Three 4 mm sensor cables have to cross a lifting carriage on top of its 50 mm square cross tie, protected by one of these parts on each side of the middle; with two to a machine, 40 a year are needed. Measured from the middle of the tie's top face, an upright flange closes the tie's end at y = 775 mm. Above y = 740 a rubber buffer, 40 mm in diameter, ends the carriage's upward travel by meeting this part with up to 3.5 kN. The cables enter or leave upward through a grommet for a 20 mm hole, short of the buffer. Up to 50 mm of height is free.

The cover over the cables is also what the buffer hits, so thin trunking won't do. A 40 x 40 x 3 tube in S235, lying on the tie, passes the blow down through its two side walls: over the buffer's 40 mm that is 3500 / (2 x 3 x 40) = 15 MPa. The top wall between them works much harder. Taken as a strip 40 mm long, which spans the 37 mm between the middles of the side walls and is held by them at both edges, it bends with 3500 x 37 / 12 = 10,800 Nmm. Its section modulus is 40 x 3² / 6 = 60 mm³, so it sees 180 MPa. S235 yields at 235 MPa, so the wall holds, by a factor of 1.3.

The 20 mm grommet hole is in the top at y = 690. Its edge is 20 mm from the buffer's, so the cables are never pinched and the buffer has a closed face to land on. With 34 mm inside, three 4 mm cables pull through easily.

The tube is 750 mm long, from the flange to 25 mm short of the middle. The inner end stays open, so a cable can be caught there and fed on into the opposite tube. It is sawn square, drilled once, welded to tie and flange, and painted with them.

The model, in FreeCAD:

```python
"""Conduit. The origin is on the tube's axis at its open inner end, 25 mm from the middle of the tie and 20 mm above its top face."""

import FreeCAD as App
import Part
from FreeCAD import Vector

BEAM_Y = 783
CABLE_HOLE = 20
PLATE = 8
CONDUIT = (40, 40, 3)  # w, h, wall
CONDUIT_GAP = 50
CONDUIT_HOLE_Y = 690


def rounded_bar(w, h, radius, start, end):
    bar = Part.makeBox(w, end - start, h, Vector(-w / 2, start, -h / 2))
    corners = [e for e in bar.Edges if e.BoundBox.YLength > (end - start) / 2]
    return bar.makeFillet(radius, corners)


def tube(section, start, end):
    """A cold-formed hollow section along an axis."""
    w, h, wall = section
    outer = rounded_bar(w, h, 2 * wall, start, end)
    inner = rounded_bar(w - 2 * wall, h - 2 * wall, wall, start, end)
    return outer.cut(inner)


w, h, wall = CONDUIT
conduit = tube(CONDUIT, 0, BEAM_Y - PLATE - CONDUIT_GAP / 2)
cable_hole = Part.makeCylinder(
    CABLE_HOLE / 2, wall, Vector(0, CONDUIT_HOLE_Y - CONDUIT_GAP / 2, h / 2), Vector(0, 0, -1)
)

result = conduit.cut(cable_hole)
Part.show(result)
```
